Design the sliding stem of a sprung suction-cup holder. It yields when the robot presses a cup on a part. Measure from the stem's inner end, stem fully out.

- It runs dry in two composite bushes: 6 mm bore from 1 to 7 mm, and 10 mm bore from 22.4 to 30.4 mm.
- It slides inward 15 mm and may turn. Inward travel ends on a ledge at 7.3 mm, round the smaller bush.
- An M4 x 10 screw with a 9 mm washer on the inner end stops it outward.
- The cup's head has an M6 x 1 stud, 8 mm long, and a 10 mm shoulder that seats at 46.4 mm.
- Vacuum does not pass through the stem.
- Worst load: 10 N sideways, 120 mm from the datum.
- The air is dry to humid workshop air. Output is 1,000 pieces a year.

Two bush sizes suggest a stepped pin, and the step can serve as the inward stop. It sits at 22.3 mm and meets the ledge at 7.3 mm after 15 mm.

Both running diameters are turned in one chucking, supported by the tailstock, so they share an axis. They are 5.95 and 9.95 mm, which leaves 0.05 mm or a little more in the bushes. Free-cutting steel suits the turning and the two tapped holes. Blackening adds no thickness that counts, but it keeps off rust in humid air only while it holds a film of oil. The bushes must run dry, as a little oil binds their wear dust into a paste that wears the linings. So a blackened stem will rust in humid air, and misses the brief there. It must be made of free-cutting stainless steel 1.4305 instead, to the same sizes and left bare.

The side load gives 10 × 93.6/22.4 = 42 N at the inner bush. At the step that bends the 5.95 mm tail with 42 × 18.3/20.7 = 37 MPa, which is low for either steel.

The 10 mm part ends at 46.4 mm, so when pushed in, its joint with the head stays 1 mm clear of the bush. Lead-ins on the end and the step protect the bush linings during assembly. The tapped holes are 11 mm deep for M4 and 10 mm for M6.

The model, in build123d:

```python
"""Holder stem, upright along z. Its inner end, the brief's datum, is at z = 18.3; the end for the cup's head is uppermost."""

import math
from build123d import *

EDGE = 0.3  # broken edges and the mouths of holes
LEAD = 0.5  # lead-in chamfers
BUSH_TAPER = 2 * math.tan(math.radians(20))  # of the lead-ins on bushes, their seats and the stem
M4_D = 4
M4_DRILL = 3.3
CH_STEM_D, CH_STEM_TOP, CH_STROKE = 10, 64.7, 15
CH_TAIL_D = 6
CH_TAIL_Z = 18.3
CH_LIP_H = 1
LOWER_BUSH_L = 6
STEM_PLAY = 0.05
CH_STUD_D, CH_STUD_DRILL, CH_STUD_L = 6, 5, 8  # M6 between head and stem
SCREW_L = 10


def bored(d, outside):
    return [(d, outside[0][1]), (d, outside[-1][1])]


def half_section(outside, inside=None):
    """Both outlines run upward; without an inside the piece is solid."""
    inside = inside or bored(0, outside)
    with BuildSketch(Plane.XZ) as section:
        with BuildLine():
            Polyline([(d / 2, z) for d, z in outside + inside[::-1]], close=True)
        make_face()
    return section.sketch


def tapped(d, drill, z, way, depth, hole):
    """A tapped hole from its countersunk mouth at z, going up (1) or down (-1), to the end of the tap drill."""
    steps = [(d + 2 * EDGE, 0), (d, EDGE), (d, depth), (drill, depth), (drill, hole)]
    return [(across, z + way * along) for across, along in steps]


def point(d):
    """Length of a 140 degree drill's point."""
    return d / 2 * math.tan(math.radians(20))


LOWER_BUSH_Z = CH_TAIL_Z + CH_LIP_H
CH_STOP_Z = LOWER_BUSH_Z + LOWER_BUSH_L + EDGE  # the stem's step lands here
CH_STEP_Z = CH_STOP_Z + CH_STROKE
CH_STEM_OUT = [(CH_TAIL_D - STEM_PLAY - LEAD * BUSH_TAPER, CH_TAIL_Z), (CH_TAIL_D - STEM_PLAY, CH_TAIL_Z + LEAD), (CH_TAIL_D - STEM_PLAY, CH_STEP_Z), (CH_STEM_D - STEM_PLAY - LEAD * BUSH_TAPER, CH_STEP_Z),
               (CH_STEM_D - STEM_PLAY, CH_STEP_Z + LEAD), (CH_STEM_D - STEM_PLAY, CH_STEM_TOP - EDGE), (CH_STEM_D - STEM_PLAY - 2 * EDGE, CH_STEM_TOP)]
CH_TAIL_HOLE = tapped(M4_D, M4_DRILL, CH_TAIL_Z, 1, SCREW_L + 1, SCREW_L + 3)
CH_STUD_HOLE = tapped(CH_STUD_D, CH_STUD_DRILL, CH_STEM_TOP, -1, CH_STUD_L + 2, CH_STUD_L + 4)

inside = [*CH_TAIL_HOLE, (0, CH_TAIL_HOLE[-1][1] + point(M4_DRILL)), (0, CH_STUD_HOLE[-1][1] - point(CH_STUD_DRILL)), *CH_STUD_HOLE[::-1]]
with BuildPart() as stem:
    revolve(half_section(CH_STEM_OUT, inside), axis=Axis.Z)

result = stem.part
```
